Cross frame near the front of a delivery drone's pod. It holds the thin plastic shell in shape and carries the front end of the equipment floor.

- Datum: pod centreline, heights from the ground. The frame's front face is 260 mm behind the nose.
- Shell inside, at that face: 103 mm to each side at height 271, keel at 231, belly rising 3° to each side.
- A joint strap 24 mm wide and 0.8 mm thick runs along the inside of the keel.
- Floor: underside at height 296, 160 mm wide here. Equipment stands on it and needs the space above.
- Hatch edge at about height 390, with a gasket ledge hanging below it.
- Load: about 30 N from the floor, in a 3 g landing.
- Damp air; 60 a year.

The frame has to touch the shell all round but leave the space above the floor open, so it is a U. I laser-cut it from 4 mm plywood, which bonds well and gives the thin shell a broad edge, and varnish it against damp. The outline is the largest square-edged plate that fits the shell over the frame's thickness, so nothing needs bevelling.

The floor lies on the U's lower edge at height 296. Above it, each arm is about 14 mm deep and stops 16 mm below the hatch edge, clear of the gasket ledge. A notch 25 mm wide bridges the keel strap.

Below the floor there is far more depth than 30 N needs. Two openings go through it: one 116 × 15 mm, and a slot 100 × 14 mm. They leave 5 mm of wood under the floor and about 20 mm above the belly.

The part in OpenSCAD (millimetres):

```openscad
// Avionics frame.
//
// The part lies flat: x runs across from the pod's centreline, y up from the ground, and z forward from the frame's rear face.
// In the pod's table and functions, y is the distance behind the nose and z the height.

$fn = 96;
eps = 0.01;

BOND = 0.1;
POD = [  // y, half width, crown, chine, keel
    [0, 0, 288, 288, 288], [15, 15, 313, 282, 267], [60, 33, 345, 273, 245], [150, 68, 381, 270, 231],
    [300, 114, 433, 271, 229], [450, 134, 470, 272, 235], [650, 137, 488, 281, 247], [850, 132, 488, 294, 258],
    [1050, 126, 487, 303, 267], [1180, 120, 485, 307, 272], [1300, 111, 476, 313, 279]];
POD_FULLNESS = 2.8;  // 2 is an ellipse
BELLY_FULLNESS = 3.5;
DEADRISE = 3;  // the belly's V, which is also its draft
POD_WALL = 1.5;
SEAM_Z = 389.812;  // the hatch's seam at this frame
SILL_LAP = 7;
KEEL_STRAP = [24, 0.8];
FRAME_PLY = 4;
FRAME_Y = 260;  // front face
FRAME_DEPTH = 14;
FLOOR_Z = 296;
DUCT_Z = 283.5;  // the upper opening: height of its middle, and its size
DUCT = [116, 15];
SLOT = [100, 14];
CURVE_STEPS = 8;  // facets between two points of a curve

function steps(a, b, count) = [for (k = [0:count]) a + (b - a) * k / count];

// From a to b, leaving with slope p and arriving with slope q, as t goes from 0 to 1.
function hermite(a, b, p, q, t) =
    (1 + 2 * t) * pow(1 - t, 2) * a + t * pow(1 - t, 2) * p + t * t * (3 - 2 * t) * b + t * t * (t - 1) * q;


// Smooth curves through points

function end_slope(a, b, c, d) = (-11 * a + 18 * b - 9 * c + 2 * d) / 6;

// The slopes at point i and after it; c and g carry the elimination forward.
function slopes(p, i, c, g) =
    let (n = len(p) - 1)
    i == n ? [-end_slope(p[n], p[n - 1], p[n - 2], p[n - 3])] :
    let (c1 = 1 / (4 - c),
         g1 = (3 * (p[i + 1] - p[i - 1]) - g) * c1,
         rest = slopes(p, i + 1, c1, g1))
    concat([g1 - c1 * rest[0]], rest);

// A cubic spline through the points, without its last point.
function curve(p) =
    let (start = end_slope(p[0], p[1], p[2], p[3]),
         m = concat([start], slopes(p, 1, 0, start)))
    [for (i = [0:len(p) - 2], k = [0:CURVE_STEPS - 1])
        hermite(p[i], p[i + 1], m[i], m[i + 1], k / CURVE_STEPS)];

// The same points on the other side, in the order that carries on round.
function across(points) = [for (i = [len(points) - 1:-1:0]) [-points[i][0], points[i][1]]];


// The pod's surface

POD_X = [for (r = POD) sqrt(r[0])];
POD_ROWS = [for (r = POD) [r[1], r[2], r[3], r[4]]];

function rate(i) = (POD_ROWS[i + 1] - POD_ROWS[i]) / (POD_X[i + 1] - POD_X[i]);

function row_slope(i) =
    i == 0 ? rate(0) :
    i == len(POD) - 1 ? rate(i - 1) :
    let (p = rate(i - 1), q = rate(i))
    [for (j = [0:3]) p[j] * q[j] > 0 ? 2 * p[j] * q[j] / (p[j] + q[j]) : 0];

POD_SLOPES = [for (i = [0:len(POD) - 1]) row_slope(i)];

// The table's values at y, on a smooth curve that never overshoots its rows.
function pod_row(y) =
    let (x = sqrt(y),
         k = max([for (i = [0:len(POD) - 2]) if (i == 0 || POD_X[i] <= x) i]),
         h = POD_X[k + 1] - POD_X[k])
    hermite(POD_ROWS[k], POD_ROWS[k + 1], h * POD_SLOPES[k], h * POD_SLOPES[k + 1], (x - POD_X[k]) / h);

// A point on the unit superellipse.
function full(angle, n) =
    let (c = cos(angle), s = sin(angle))
    [c, s] * pow(pow(abs(c), n) + pow(abs(s), n), -1 / n);

// u runs from the chine (0) to the crown (1) where side is 1, and to the keel (1) where side is -1.
function pod_outside(y, side, u) =
    let (row = pod_row(y), half = row[0], crown = row[1], chine = row[2], keel = row[3],
         e = full(90 * u, side > 0 ? POD_FULLNESS : BELLY_FULLNESS), c = e[0], s = e[1],
         deep = chine - keel)
    side > 0
        ? [half * c * (1 - 0.04 * s), y, chine + (crown - chine) * s * (1 - 0.03 * c)]
        : [(half - 0.45 * min(deep, half) * s) * c, y,
           chine - (deep - tan(DEADRISE) * min(half, 4 * deep) * c) * s];

function moved(v, side, u, inset) =
    let (p = pod_outside(v, side, u),
         a = pod_outside(v, side, u + 1e-5) - p,
         b = pod_outside(v + 0.01, side, u) - p,
         normal = cross(a, b))
    p + normal * (side * inset / norm(normal));

// The station on the outside whose inset point lies at y.
function station(y, side, u, inset, v, count = 5) =
    count == 0 ? v : station(y, side, u, inset, v + y - moved(v, side, u, inset)[1], count - 1);

// The point at station y on the surface that lies inset inside the pod's, as x and z.
function pod_point(y, side, u, inset) =
    let (p = moved(station(y, side, u, inset, y), side, u, inset))
    [u < 1 ? p[0] : 0, p[2]];

// Two rows of points: keel to chine, and chine to crown.
function pod_side(y, inset) =
    let (low = [for (u = steps(1, 0, 12)) pod_point(y, -1, u, inset)],
         high = [for (u = steps(0, 1, 12)) pod_point(y, 1, u, inset)],
         chine = [high[0][0] - 0.02 * inset, (low[12][1] + high[0][1]) / 2])
    [concat([for (i = [0:11]) low[i]], [chine]),
     concat([chine], [for (i = [1:12]) high[i]])];

// The belly's height at x, found between u = a and u = b.
function belly_z(x, y, inset, a = 1, b = 0.01, count = 24) =
    let (m = (a + b) / 2, p = pod_point(y, -1, m, inset))
    count == 1 ? p[1] :
    p[0] > abs(x) ? belly_z(x, y, inset, a, m, count - 1) : belly_z(x, y, inset, m, b, count - 1);

function arch(y, inset) =
    let (side = [for (u = steps(0.04, 0.96, 12)) pod_point(y, 1, u, inset)])
    concat(side, across(side));


// The frame

// The largest square-edged plate that fits the shell there.
module frame_outline(y, thickness) {
    rear = pod_side(y, POD_WALL + BOND);
    front = pod_side(y + thickness, POD_WALL + BOND);
    low = [for (i = [0:12]) [min(rear[0][i][0], front[0][i][0]), max(rear[0][i][1], front[0][i][1])]];
    high = concat([low[12]],
        [for (i = [1:12]) [min(rear[1][i][0], front[1][i][0]), min(rear[1][i][1], front[1][i][1])]]);
    polygon(concat(curve(low), curve(high), curve(across(high)), curve(across(low))));
}

module frame_window(y, top = 600) {
    inside = arch(y, POD_WALL + FRAME_DEPTH);
    end = inside[len(inside) - 1];
    intersection() {
        polygon(concat(curve(inside), [end, [end[0], 200], [inside[0][0], 200]]));
        translate([-150, FLOOR_Z]) square([300, top - FLOOR_Z]);
    }
}

// Where a frame bridges the keel strap.
module keel_notch(y) {
    half = KEEL_STRAP[0] / 2 + 0.5;
    inset = POD_WALL + 2 * BOND + KEEL_STRAP[1];
    top = [for (x = [half, 0, -half]) [x, max(belly_z(x, y, inset), belly_z(x, y + FRAME_PLY, inset))]];
    polygon(concat(top, [[-half, 200], [half, 200]]));
}

module rounded_rectangle(size, r) {
    offset(r = r) square([size[0] - 2 * r, size[1] - 2 * r], center = true);
}

module slot(size) {
    hull()
        for (side = [-1, 1])
            translate([side * (size[0] - size[1]) / 2, 0]) circle(d = size[1]);
}

linear_extrude(height = FRAME_PLY)
    difference() {
        frame_outline(FRAME_Y, FRAME_PLY);
        frame_window(FRAME_Y);
        keel_notch(FRAME_Y);
        translate([-150, SEAM_Z - 2 * SILL_LAP - 2]) square([300, 200]);
        translate([0, DUCT_Z]) rounded_rectangle(DUCT, 4);
        translate([0, DUCT_Z - 22]) slot(SLOT);
    }
```
